- Leads solder wire of up to 1.2 mm the last stretch to a hot soldering tip.
- Positions are measured along the wire's line from the middle of a clamping block. The iron's point is 65 mm down.
- The block is 10 mm high, with a 3.3 mm hole and an M3 set screw from the side.
- At the top, 6 mm goes into a union with a 3.25 mm hole.
- At the bottom, a steel cannula 2.1 mm outside and 25 mm long sits 6 mm deep inside.
- The cannula should end 15 to 20 mm from the iron's point, and must slide at least 8 mm nearer when the technician sets it.
- Heat from the iron, solder spatter and flux. 400 a year.

This can be a plain length of tube, so I saw it from stock capillary tube, tumble it and touch each end of the bore with a small countersink, since a burr would catch the wire and tumbling hardly reaches inside. An outside diameter of 3.2 mm slides in the block and leaves a fine gap in the union for brazing. The 2.2 mm bore takes the cannula with 0.1 mm to spare. The 0.5 mm wall stands the set screw only if it is tightened lightly: 0.1 N m presses with about 170 N, which holds the needle, but an M3 set screw's usual 0.8 N m or so would press with over 1000 N and dent the tube.

The length is 51 mm. The needle reaches 29 mm below the block's middle, and 19 mm of cannula beyond it ends 17 mm from the iron's point. Above, 22 mm leaves about 11 mm between block and union, which is the travel for setting it closer.

304 stainless takes the heat and the brazing, and solder spatter doesn't readily wet it.

The model, in FreeCAD:

```python
"""Wire needle. z runs up the wire's line from the needle's top end, which is 22 mm above the middle of the clamping block."""

import FreeCAD as App
import Part
from FreeCAD import Vector

NEEDLE_D = 3.2
NEEDLE_BORE = 2.2
NEEDLE_L = {"wire": 51, "air": 45}


def disc(d, z, bore=0):
    base = Vector(0, 0, z[0])
    shape = Part.makeCylinder(d / 2, z[1] - z[0], base)
    if bore:
        shape = shape.cut(Part.makeCylinder(bore / 2, z[1] - z[0], base))
    return shape


use = "wire"

needle = disc(NEEDLE_D, (-NEEDLE_L[use], 0), bore=NEEDLE_BORE)

result = needle
Part.show(result)
```
